A steering servo's third reduction step needs a wheel that a hardened 12-tooth pinion (module 0.3, 25° pressure angle, shift +0.1, 2.9 mm of tooth length) drives at 4:1 from 9.0 mm away. The wheel sits on the 4.04 mm round steel shank, 2.6 mm long, of the next pinion and must pass it 0.53 N·m at stall; the shank's end has to stand slightly proud as a thrust face. On the side away from the driving pinion, a 6.6 mm shaft turns 11.0 mm from the wheel's axis. It runs greased at about 160 rpm, and the yearly need is 50,000.

A ratio of 4:1 on 12 teeth gives 48. Shift −0.1 balances the pinion's +0.1 and keeps the distance at 9.0 mm. The tips then measure 14.94 mm across and clear the neighbouring shaft by 11.0 − 7.47 − 3.3 = 0.23 mm.

The tooth force is 0.53 / 0.0072 = 74 N. On a 2.5 mm face it bends the 0.69 mm thick tooth root by about 140 MPa, against 310 MPa yield for C360 brass before the notch at the root is counted. That is enough, and brass beds in under a hardened pinion. The face also stays inside the pinion's 2.9 mm, so a little end play costs hardly any contact.

The blank is a plain disc turned from bar, which hobs easily. Its 4.00 mm bore is 0.04 mm tight on the shank, and a 0.15 mm chamfer at one end leads the shank in.

CAD program (build123d, mm):

```python
"""Third wheel."""

import math
from collections import namedtuple
from build123d import *

Gear = namedtuple("Gear", "module teeth shift width pressure_angle")
BACKLASH = 0.03  # taken off the teeth of each gear
WHEEL_3 = Gear(0.3, 48, -0.1, 2.5, 25)


def tip_d(gear):
    return gear.module * (gear.teeth + 2 + 2 * gear.shift)


LARGE_SHANK_D = 4
MOUTH = 0.15


def turned(points):
    """A half section of (radius, height) points, ready to revolve about Z."""
    with BuildSketch(Plane.XZ) as section:
        with BuildLine():
            Polyline(*points, close=True)
        make_face()
    return section.sketch


def tooth_outline(gear):
    """Involute teeth, the first of them on +X."""
    # each flank is one arc, and the hob's root radius is left off
    angle = math.radians(gear.pressure_angle)
    pitch_r = gear.module * gear.teeth / 2
    base_r = pitch_r * math.cos(angle)
    root_r = pitch_r + gear.module * (gear.shift - 1.25)
    tip_r = tip_d(gear) / 2
    thickness = gear.module * (math.pi / 2 + 2 * gear.shift * math.tan(angle)) - BACKLASH
    step = 2 * math.pi / gear.teeth

    def half_angle(r):
        roll = math.acos(min(base_r / r, 1))
        return thickness / (2 * pitch_r) + math.tan(angle) - angle - math.tan(roll) + roll

    def point(r, a):
        return (r * math.cos(a), r * math.sin(a))

    foot_r = max(base_r, root_r)
    flank = (foot_r, (foot_r + tip_r) / 2, tip_r)
    with BuildLine() as tooth:
        for side in (-1, 1):
            ThreePointArc(*[point(r, side * half_angle(r)) for r in flank])
            if foot_r > root_r:
                Line(point(root_r, side * half_angle(root_r)), point(foot_r, side * half_angle(foot_r)))
        ThreePointArc(*[point(tip_r, side * half_angle(tip_r)) for side in (-1, 0, 1)])
        ThreePointArc(point(root_r, half_angle(root_r)), point(root_r, step / 2), point(root_r, step - half_angle(root_r)))
    return Face(Wire([edge.rotate(Axis.Z, k * 360 / gear.teeth) for k in range(gear.teeth) for edge in tooth.edges()]))


def bore_section(d, far_end, mouth, lead_in=MOUTH):
    """A through bore with a lead-in at its mouth."""
    return turned([(0, far_end), (d / 2, far_end), (d / 2, mouth - math.copysign(lead_in, mouth - far_end)), (d / 2 + lead_in, mouth), (0, mouth)])


gear = WHEEL_3
bore = LARGE_SHANK_D
lead_in = MOUTH

teeth = tooth_outline(gear)
with BuildPart() as wheel:
    extrude(teeth, amount=gear.width)
    revolve(bore_section(bore, 0, gear.width, lead_in), Axis.Z, mode=Mode.SUBTRACT)

result = wheel.part
```
